Under a blimp drone hangs a plate to which the user screws a camera. Datum: the plate's centre, in mm.

- Four rubber dampers, 15 across and 20 high, hold it under the floor by M4 screws at (±60, ±30).
- Camera screw: captive, 1/4-20, at the centre. Above the plate it has a 12 mm collar and a 32 mm knob; 9.8 of shank lies below the collar.
- A rubber pad, 80 × 44 × 1.5, lies under the plate and gives 0.3 when gripped. The screw must then stand out 4.5 ±0.2.
- A sprung pin with a 7 mm body sits at (14, 0).
- Two safety wires pass at (±60, 0).
- Fingers must turn the knob in the 20 mm gap, from the side.
- Load: a 3 kg camera, 60 N in a 2 g knock.
- Outdoors; 12 a year.

The screw sets the thickness. Of its 9.8 mm, a 4 mm plate and the 1.5 mm pad leave 4.3 mm, which becomes 4.6 mm once the pad grips. That is inside the tolerance.

A flat plate with holes suits routing from phenolic laminate, which is light and stands damp. The outline is 138 × 78 mm, to reach the four dampers. At full width the knob would lie 23 mm inside the edge, out of easy reach in so low a gap. So I cut both long sides in to a waist of 48 mm, and the knob then lies 8 mm from the edge.

The waist is also the weakest section. With 60 N at the centre of a 120 mm span, the moment is 1,800 N mm. Beside the 6.6 mm screw hole 41.4 mm of width remains, or 110 mm³, so the stress is 16 MPa.

The model, in CadQuery:

```python
"""Payload plate."""

import cadquery as cq

SLIP = 0.1
M4_CLEAR = 4.4
DAMPERS = [(x, y) for x in (-60, 60) for y in (-30, 30)]
PAYLOAD, PAYLOAD_WAIST, PAYLOAD_NOTCH = (138, 78, 4), 48, 90
LANYARD_AT = (60, 78)
LANYARD_HOLE = 4
TRIPOD_CLEAR = 6.6
PIN_AT = 14
PIN_BODY = (7, 8)

notches = (
    cq.Workplane("XY")
    .pushPoints([(0, -PAYLOAD[1] / 2), (0, PAYLOAD[1] / 2)])
    .slot2D(PAYLOAD_NOTCH, PAYLOAD[1] - PAYLOAD_WAIST)
    .extrude(PAYLOAD[2])
)

plate = (
    cq.Workplane("XY")
    .box(*PAYLOAD, centered=(True, True, False))
    .edges("|Z")
    .fillet(9)
    .cut(notches)
    .edges("|Z")
    .filter(lambda e: abs(abs(e.Center().x) - PAYLOAD_NOTCH / 2) < 0.01)
    .fillet(3)
)

for places, d in (
    ([(0, 0)], TRIPOD_CLEAR),
    ([(PIN_AT, 0)], PIN_BODY[0] + SLIP),
    (DAMPERS, M4_CLEAR),
    ([(-LANYARD_AT[0], 0), (LANYARD_AT[0], 0)], LANYARD_HOLE),
):
    plate = plate.faces(">Z").workplane(origin=(0, 0, 0)).pushPoints(places).hole(d)

result = plate
```
